The travel shaft of a gantry bridge runs beside a girder, and near each end a pillow block carries it. Your part holds that block out from the girder. Take the girder's web face as datum. The flanges stand out 82.6 mm from it, and the web is 165 high between them. The shaft's axis is parallel to the web, 198.3 mm away, and 23.7 mm above the lower flange's inner face. The block hangs from a level face 49.2 mm above the axis; it is 184 long, square to the web, and 54 wide, with two M16 bolts 137 apart that come from below. When the brake sets, a pinion just outside the block loads it with 2.7 kN toward or away from the web, and with 1.0 kN upward. Twelve a year.

A flat cantilever does this job: S235 plate, 15.88 thick, 90 wide and 303.7 long, laser-cut and welded to the web between the flanges. It ends 13 mm beyond the block.

The block hangs underneath, so its bolts come from below and need a thread above them. The plate is thick enough to hold M16 threads itself, 129.8 and 266.8 mm from the web, and no nuts are needed.

The weld line is the worst section. The upward force gives 1.0 x 198 = 198 N m, and the sideways one 2.7 x 57 = 154. Together, over 90 x 15.88²/6 = 3,780 mm³, they make about 93 N/mm², which S235 takes with room for reversal. The face outside the block is painted; the threads are masked.

The part in FreeCAD (millimetres):

```python
"""Bearing shelf. x = 0 is the girder's middle, 6.35 behind the web's face; the block hangs from z = 0."""

import FreeCAD as App
import Part
from FreeCAD import Vector

T6 = 6.35
T13 = 12.7
T16 = 15.88
GIRDER_X = 1765
GIRDER = 177.8
SHAFT = 38.1
SHELF = (310, 90)
TRAVEL_DRIVE = dict(foot=103, length=206, width=130, top=135, offset=90, shaft=SHAFT, hub=70, key=120, flange=230, body=196, motor=370)
TRAVEL_X = GIRDER_X + GIRDER / 2 + T13 + TRAVEL_DRIVE["foot"]
BLOCK = dict(height=49.2, length=184, width=54, bolts=137, hole=17, foot=18, top=98, body=35, short=19, long=30.2, grub=8, rim=51.8, bore=SHAFT)
BOTH = (-1, 1)


def plate(thickness, outline, *patterns):
    """A flat piece: outline is (x0, x1, y0, y1) or a list of corners; each pattern is (diameter, centres)."""
    if isinstance(outline, tuple):
        x0, x1, y0, y1 = outline
        outline = [(x0, y0), (x1, y0), (x1, y1), (x0, y1)]
    corners = [Vector(x, y, 0) for x, y in outline]
    part = Part.Face(Part.makePolygon(corners + corners[:1])).extrude(Vector(0, 0, thickness))
    for diameter, points in patterns:
        for x, y in points:
            part = part.cut(Part.makeCylinder(diameter / 2, thickness, Vector(x, y, 0)))
    return part


length, width = SHELF

result = plate(T16, (T6, length, -width / 2, width / 2), (16, [(TRAVEL_X - GIRDER_X + side * BLOCK["bolts"] / 2, 0) for side in BOTH]))
Part.show(result)
```
